One at each end of a magnet rotor, these rings close the magnet rows and give the balancer metal to remove; 4,000 a year are needed. Each grips a 34.44 h6 steel shaft by its fit alone, at 2,000 rpm and up to 110 °C, and the front one fills the 6 mm between core and shaft collar. The magnets beside it are 58.2 mm across their crowns, and a glass band wound over them runs 4 mm on to the ring.

A plain steel ring against the magnets' ends would short their flux, so the ring is 303 stainless, which also turns easily. It is parted from bar and drilled.

Stainless grows more than the shaft, by about 5 × 10⁻⁶ × 34.4 × 90 = 0.015 mm at 110 °C. The bore is therefore 34.37 H7, 0.03 to 0.07 mm tight when cold, which leaves some grip at the loosest fit. At 200 °C the ring opens by about 0.10 mm and drops on.

It is 6 mm thick, to fill the space at the collar, and 58.2 mm outside, so that the band runs level from magnets to ring. Twelve 4 mm holes on a 46 mm circle leave about 4 mm of metal on both sides; the balancer opens out whichever are on the heavy side. The edges of bore and rim are chamfered 0.5 mm, which helps the ring find the shaft.

CAD program (CadQuery, mm):

```python
"""Balance ring."""

import cadquery as cq

LEAD_IN = 0.5
ROTOR_CORE_D, ROTOR_BORE = 50, 34.5
MAGNET_T = 4.1
ROTOR_SEAT = ROTOR_BORE - 0.06
RING_D, RING_T, RING_BORE = ROTOR_CORE_D + 2 * MAGNET_T, 6, ROTOR_SEAT - 0.07  # shrink fit, joined at 200 C: it stays tight on a hot rotor
RING_HOLES, RING_HOLE, RING_PCD = 12, 4, 46

balance = (
    cq.Workplane("XY")
    .circle(RING_D / 2)
    .circle(RING_BORE / 2)
    .extrude(RING_T)
    .edges("%CIRCLE")
    .chamfer(LEAD_IN)
    .faces(">Z")
    .workplane(origin=(0, 0, 0))
    .polarArray(RING_PCD / 2, 0, 360, RING_HOLES)
    .hole(RING_HOLE)  # opened out to balance the rotor
)

result = balance
```
